To tension a toothed belt, a gear reducer with its motor must move up and down on a fixed plate. Design the piece that carries the reducer and slides.

Datum: the reducer's output axis, which is horizontal.

- Reducer: 60 mm flange, 50 mm pilot, four M5 screws on a 70 mm circle at 45 degrees.
- Fixed plate: a flat face 70 mm wide. It has upright slots for four M5 screws, on 58 mm (across) x 30 mm.
- Ledges on that plate leave room from 38 mm below to 44 mm above the axis in the middle position. Travel is 3 mm each way.
- An M5 draw bolt comes down from above, on the centre line and 5 mm from the fixed plate's face.

The belt pulls down with up to 1,100 N. Reducer and motor weigh 1.6 kg. 60 a year.

The piece is a plate, 70 mm wide like the face it slides on and 10 mm thick. It reaches 34 mm below and 40 mm above the axis, so 4 mm is free at each end for the 3 mm of travel.

A 50 mm bore takes the reducer's pilot, which keeps the output in place; the reducer's flange, screwed flat against the plate, keeps it square. The eight M5 holes are threaded through: four for the reducer, four for the clamping screws. Between the bore and the nearest clamping hole 5 mm of metal remains.

The draw bolt's thread enters the top edge at mid-thickness. It is 12 mm deep and stops 3 mm above the bore. Even 8 mm of engagement, 1.6 diameters in aluminium, is enough for the 1,100 N belt pull while the clamping screws are loose.

It is milled from 6061-T6 plate, with the pilot bored, and anodised. The corners have 3 mm radii.

The part in build123d (millimetres):

```python
"""Motor slide. The reducer's output axis runs along x at y = 0, z = 710; the fixed plate's face is at x = -44, and z is up."""

import math
from collections import namedtuple
from build123d import *

LEFT = (-1, 0, 0)
UP = (0, 0, 1)
DOWN = (0, 0, -1)
SIDES = (-1, 1)
LEAD_IN = 0.5  # chamfer at the mouth of the bore
TILT_Z = 710
HEAD_PLATE_X = (-54, -44)
HEAD_PLATE_W = 70
SLIDE_T, SLIDE_Z, SLIDE_HOLES = 10, (676, 750), (58, 30)
Flange = namedtuple("Flange", "w pilot circle screw shaft shaft_l flange screw_l adapter key")
FACE_40 = Flange(40, 30, 46, 4, 8, 25, 5, 12, 22, 3)  # 100 W servo
FACE_80 = Flange(80, 70, 90, 6, 19, 35, 8, 20, 30, 6)  # 750 and 1000 W servos
Reducer = namedtuple("Reducer", "d length out motor adapter_circle")
REDUCERS = {"80": Reducer(80, 100, Flange(90, 80, 100, 6, 20, 40, 10, 20, 0, 6), FACE_80, 56), "60": Reducer(60, 80, Flange(60, 50, 70, 5, 14, 40, 8, 16, 0, 5), FACE_40, 46)}


def facing(point, way, x_dir=None):
    """The place at a point whose z looks that way."""
    return Plane(origin=point, x_dir=x_dir, z_dir=way).location


def pattern(pitches, centre=(0, 0)):
    """The corners of a rectangle of holes; a pitch of 0 makes it a pair."""
    return sorted({(centre[0] + a * pitches[0] / 2, centre[1] + b * pitches[1] / 2) for a in SIDES for b in SIDES})


def bolt_circle(d, start=45):
    return [(d / 2 * math.cos(math.radians(start + a)), d / 2 * math.sin(math.radians(start + a))) for a in (0, 90, 180, 270)]


def about(size, middle=0):
    return middle - size / 2, middle + size / 2


def block(x, y, z, mode=Mode.ADD):
    """A box between two x, two y and two z."""
    with Locations((sum(x) / 2, sum(y) / 2, sum(z) / 2)):
        Box(abs(x[1] - x[0]), abs(y[1] - y[0]), abs(z[1] - z[0]), mode=mode)


def boss(d, length, points, way=UP, mode=Mode.ADD):
    with Locations(*[facing(p, way) for p in points]):
        Cylinder(d / 2, length, align=(Align.CENTER, Align.CENTER, Align.MIN), mode=mode)


def drill(d, depth, points, way=DOWN):
    boss(d, depth, points, way, Mode.SUBTRACT)


def seat(d, depth, point, way=DOWN):
    """A bored seat with its lead-in."""
    drill(d, depth, [point], way)
    with Locations(facing(point, way)):
        Cone(d / 2 + LEAD_IN, d / 2, LEAD_IN, align=(Align.CENTER, Align.CENTER, Align.MIN), mode=Mode.SUBTRACT)


out = REDUCERS["60"].out
face = HEAD_PLATE_X[1] + SLIDE_T
with BuildPart() as slide:
    block((HEAD_PLATE_X[1], face), about(HEAD_PLATE_W), SLIDE_Z)
    fillet(slide.edges().filter_by(Axis.X), 3)
    seat(out.pilot, SLIDE_T, (face, 0, TILT_Z), LEFT)  # pilot of a 60 frame reducer
    drill(5, SLIDE_T, [(face, y, TILT_Z + z) for y, z in bolt_circle(out.circle) + pattern(SLIDE_HOLES)], LEFT)
    drill(5, 12, [(face - SLIDE_T / 2, 0, SLIDE_Z[1])])

result = slide.part
```
